- Drives the moving contact of a 12 kV vacuum interrupter from an earthed mechanism below, and insulates one from the other.
- Datum: the rod's lower end, on the axis, contacts open.
- Below: an earthed steel spindle with a 34 mm collar at 0. Above: a live steel stud at 109 mm.
- Each fitting reaches 30 mm into the rod. It is 21 mm across, with two 13 mm waists and, near its tip, flats 18 mm apart.
- The rod stands in an insulating ring of 62 mm bore, from 9 to 31 mm up. The ring is slipped over it from below.
- Motion: 9 mm up to close, 12 mm with worn contacts; 10,000 operations.
- Loads: 2.7 kN in compression while closed. As the contacts are torn open, a pull estimated at 7 kN, still to be tested.
- Indoor air up to 40 °C; 75 kV impulse.
- Quantity: 450 a year.

Pull, push and 12 kV act along the same 109 mm. Epoxy cast round the two steel fittings carries all three, with no threads cut in the insulation.

- Resin fills the waists of each fitting and bears on about 400 mm² of shoulder: 7 kN gives 17 MPa. The flats keep the fittings from turning.
- The core is 36 mm across, which leaves 7.5 mm of resin round a fitting. That ring is 671 mm², so the same pull gives about 10 MPa.
- Between the tips of the fittings stand 49 mm of solid resin.
- Five sheds at 16 mm pitch lengthen the surface. Down the side it measures 79 mm of core and 5 × 25 mm of shed, just over 200 mm.
- The sheds are 58 mm across, so the ring passes over them with 2 mm all round. Their rims are rounded.
- The outside is round, so a mould in two halves releases the sheds without cores.

CAD program (build123d, mm):

```python
"""Push rod."""

from math import cos, radians, sin
from build123d import *

def polar(radius, angle, centre=(0, 0)):
    return centre[0] + radius * cos(radians(angle)), centre[1] + radius * sin(radians(angle))


STEM_Z = 377
ROD_TOP = STEM_Z
JACK = (315, 184)
POLE_ARM, POLE_ANGLE = 45, -8
LEVER_PIN = polar(POLE_ARM, POLE_ANGLE, JACK)
LEVER_PIN_D = 12
SEAT_T = 7
SEAT_Z = LEVER_PIN[1] + LEVER_PIN_D / 2
WIPE_SPRING_Z = SEAT_Z + SEAT_T
WIPE_SPRING = 64  # 76 free at 172 N/mm: 2.1 kN at touch, 2.7 kN closed
COLLAR_Z, COLLAR_T = WIPE_SPRING_Z + WIPE_SPRING, 4
ANCHOR_D = 21
ANCHOR_H = 30
ANCHOR_FLATS = 18
STUD_BOSS = 9
WAIST_D, ANCHOR_SHOULDERS, SHOULDER_H = 13, (6, 20), 4  # together 400 mm2, for the snatch of an opening
SIDES = (-1, 1)
CUT = Mode.SUBTRACT


def outline(points):
    """A face through corners (x, y), or (x, y, radius) where they are rounded."""
    if sum(a[0] * b[1] - b[0] * a[1] for a, b in zip(points, [*points[1:], points[0]])) < 0:
        points = points[::-1]
    face = Face(Wire.make_polygon([p[:2] for p in points]))
    for p in points:
        if len(p) > 2 and p[2]:
            face = face.fillet_2d(p[2], [face.vertices().sort_by_distance((p[0], p[1], 0))[0]])
    return face


def rect(x0, x1, y0, y1, radius=0):
    return [(x0, y0, radius), (x1, y0, radius), (x1, y1, radius), (x0, y1, radius)]


def prism(shape, z0, z1, mode=Mode.ADD, plane=Plane.XY):
    """Extrudes corners or a face from z0 to z1 along the plane's normal."""
    face = outline(shape) if isinstance(shape, list) else shape
    extrude(plane.offset(z0) * face, amount=z1 - z0, dir=plane.z_dir, mode=mode)


def turned(profile, mode=Mode.ADD):
    """Revolves corners (radius, z) about Z."""
    revolve(Plane.XZ * outline(profile), Axis.Z, mode=mode)


def flats(across, z0, z1):
    """Two flats that face along X."""
    for s in SIDES:
        prism(rect(s * across / 2, s * 60, -60, 60), z0, z1, CUT)


def sheds(core, rim, places):
    """Corners of a profile that runs toward +Z."""
    return [p for z in places for p in [(core, z - 3), (rim, z - 2, 1.5), (rim, z + 2, 1.5), (core, z + 3)]]


def anchor(z, way, mode=Mode.ADD):
    """The end of an insert in the push rod: waists against pulling, flats against turning."""
    rim, core, (first, second) = ANCHOR_D / 2, WAIST_D / 2, ANCHOR_SHOULDERS
    waists = [(core, 0, 0), (core, first, 0), (rim, first + SHOULDER_H, 0), (rim, first + SHOULDER_H + 2, 0),
              (core, first + 2 * SHOULDER_H + 2, 0), (core, second, 0), (rim, second + SHOULDER_H, 0)]
    with BuildPart(mode=Mode.PRIVATE) as part:
        turned([(r, z + way * h, edge) for r, h, edge in [(0, 0, 0), *waists, (rim, ANCHOR_H, 4), (0, ANCHOR_H, 0)]])
        flats(ANCHOR_FLATS, *sorted((z + way * second, z + way * ANCHOR_H)))
    add(part.part, mode=mode)


with BuildPart() as part:
    top = ROD_TOP - STUD_BOSS - COLLAR_Z - COLLAR_T
    turned([(0, 0), (18, 0), *sheds(18, 29, range(30, 100, 16)), (18, top, 3), (0, top)])
    anchor(0, 1, CUT)
    anchor(top, -1, CUT)

result = part.part
```
